This pin stops a robot joint's motor when the power goes. Heights are from the motor's end plate.

- Guide: a hardened 4 mm dowel, standing 6 mm high.
- What it catches: a wheel with four arms, 1 mm thick, from 3 to 4 mm high. The arm tips pass 3.5 mm from the dowel's axis.
- Travel: 2.2 mm. Down, the wheel runs free; up, it is caught.
- A solenoid's 2 mm rod pushes the pin down from above, until the pin's top is at 10 mm. The solenoid's nose, at 12.2 mm, stops it on the way up.
- A spring of 3.7 mm outside diameter stands on the dowel and lifts the pin. It is 3.2 mm long when the pin is down.
- A catch at full speed puts an estimated 1,300 N sideways on the pin, which must not be thrown back down.
- 18,000 a year.

The pin is a cap that slides on the dowel, so the dowel takes the blow and the solenoid's rod only pushes. Its bore is 4.1 mm and ends at 9.2 mm, which gives the spring its 3.2 mm.

A 12 mm collar at the foot does the catching. Down, its top is at 2.4 mm, 0.6 mm under the arms. Up, it spans 2.5 to 4.6 mm, covers the arm's full thickness and overlaps its tip by 2.5 mm. The neck above is 5.8 mm, so the arms pass it by 0.6 mm.

In the raised position 3.5 mm of bore still bears on the dowel, at the height of the blow: 1,300 / (4 × 3.5) = 93 MPa. The collar's upper edge stays square, because a chamfer would let an arm push the pin down.

Every surface is round about one axis, so it is turned and drilled from 42CrMo4, then hardened against the arms' edges. A flat-bottomed drill finishes the bore: an ordinary one's 1.2 mm point would go through the 0.8 mm top.

CAD program (FreeCAD, mm):

```python
"""Brake pin."""

import FreeCAD as App
import Part
from FreeCAD import Vector

PIN_BORE = 4.1
PIN_NECK = 5.8
PIN_COLLAR = 12
PIN_FOOT, PIN_COLLAR_TO, PIN_BORE_TO, PIN_TOP = 0.3, 2.4, 9.2, 10  # above the end plate


def section(*corners):
    """Half section of a round piece. A corner is (radius, z)."""
    points = [Vector(r, 0, z) for r, z in corners]
    return Part.Face(Part.makePolygon(points + points[:1]))


def brake_pin_section():
    """A cap that slides on its dowel alone. The collar's upper edge is square, so that an arm can't throw it back."""
    chamfer = 0.3
    return section((PIN_BORE / 2, PIN_FOOT), (PIN_COLLAR / 2, PIN_FOOT), (PIN_COLLAR / 2, PIN_COLLAR_TO), (PIN_NECK / 2, PIN_COLLAR_TO),
                   (PIN_NECK / 2, PIN_TOP - chamfer), (PIN_NECK / 2 - chamfer, PIN_TOP),
                   (0, PIN_TOP), (0, PIN_BORE_TO), (PIN_BORE / 2, PIN_BORE_TO))


half = brake_pin_section()

result = half.revolve(Vector(0, 0, 0), Vector(0, 0, 1), 360)
Part.show(result)
```
